Two of these blades form the moving contact of one pole, and each carries 315 A between a hinge and a fixed 4 mm tongue. From the 6 mm hinge bolt as datum, a 14 mm insulated drive bar passes through 45 mm above. The tongue's lower edge is 67 mm above and its front edge 12 mm in front. Ring springs of 3 mm wire with pointed tips press from outside with 65 N each, 1 mm behind the datum, 75 and 90 mm above. At assembly the blade is wedged in under those tips. A steel tab 7.6 mm wide and 1.8 mm thick enters the blade, its underside 20.5 mm above the datum. A disc spring 25 mm across clamps the hinge. The blade slides on at every closing, rarely, with grease. We use 30,000 a year.

Stamped ETP copper, 40 x 3 mm, carries 315 A at 2.6 A/mm². The tightest place is the 14.2 mm hole for the drive bar, where 77 mm² is left and the density is 4.1 A/mm². That stretch is short, and the full width on either side takes its heat.

The blade runs from 15 mm below the hinge to 99 mm above, so it overlaps the tongue by about 30 x 32 mm and gives the disc spring a full seat. The hinge hole is 6.2 mm.

Two 2.5 mm holes seat the spring tips, and an 8 x 5 mm window takes the tab. From 55 mm above the hinge upward, both long edges are ground at 15° to a 1.8 mm land. The rear bevel leads the blade onto the tongue, and a bevelled edge slips under the spring tips at assembly.

The faces stay bare, because sliding cleans them, and tumbling removes burrs.

The model, in OpenSCAD:

```openscad
// Blade. x runs forward and y up; the hinge bolt, from which the brief measures, is at (100, -45).

$fn = 96;
eps = 0.01;

BOTH = [1, -1];
HINGE_F = 100;
HINGE_H = -45;
HINGE_HOLE = 6.2;
BLADE_T = 3;
BLADE_BACK = 82;
BLADE_FRONT = 122;
BLADE_TOP = 54;
BLADE_FOOT = -60;
// the contact end's long edges are bevelled, ground rather than coined
EDGE_FROM = 10;
EDGE_LAND = 1.8;
EDGE_ANGLE = 15;
BAR_HOLE = 14.2;
WINDOW_H = -22;
WINDOW = [8, 5];
RING_H = [45, 30];
RING_SEAT = 2.5;
RING_SEAT_F = 99;
BLADE = [[BLADE_BACK, -53, 2], [92, BLADE_FOOT, 2], [110, BLADE_FOOT, 2], [BLADE_FRONT, -50, 2],
         [BLADE_FRONT, BLADE_TOP, 1.5], [BLADE_BACK, BLADE_TOP, 1.5]];
BLADE_HOLES = [[HINGE_F, 0, BAR_HOLE], [HINGE_F, HINGE_H, HINGE_HOLE],
               for (h = RING_H) [RING_SEAT_F, h, RING_SEAT]];

function xy(c) = [c[0], c[1]];
function unit(v) = v / norm(v);

// Centre of the arc of radius r that rounds corner p between its neighbours.
function arc_centre(p, before, after, r) =
    let (a = unit(before - p), b = unit(after - p))
    p + (a + b) * r / abs(a[0] * b[1] - a[1] * b[0]);

// A flat convex shape from its rounded corners and its holes [u, v, diameter].
module outline(corners, holes = []) {
    n = len(corners);
    difference() {
        hull()
            for (i = [0 : n - 1])
                translate(arc_centre(xy(corners[i]), xy(corners[(i + n - 1) % n]),
                                     xy(corners[(i + 1) % n]), corners[i][2]))
                    circle(r = corners[i][2]);
        for (h = holes)
            translate(xy(h))
                circle(d = h[2]);
    }
}

// Section of what is taken off both faces at an upright edge.
module bevels(f, inward, thickness, land, slope) {
    run = (thickness - land) / 2 / tan(slope);
    for (side = BOTH)
        polygon([
            [f + inward * (run + eps / tan(slope)), side * (thickness / 2 + eps)],
            [f - inward * eps, side * (land / 2 - eps * tan(slope))],
            [f - inward * eps, side * (thickness / 2 + eps)]
        ]);
}

module blade() {
    difference() {
        linear_extrude(BLADE_T, center = true)
            outline(BLADE, BLADE_HOLES);
        translate([HINGE_F, WINDOW_H, 0])
            cube([WINDOW[0], WINDOW[1], BLADE_T + 2 * eps], center = true);
        for (edge = [[BLADE_BACK, 1], [BLADE_FRONT, -1]])
            translate([0, EDGE_FROM + BLADE_TOP, 0])
                rotate([90, 0, 0])
                    linear_extrude(BLADE_TOP)
                        bevels(edge[0], edge[1], BLADE_T, EDGE_LAND, EDGE_ANGLE);
    }
}

blade();
```
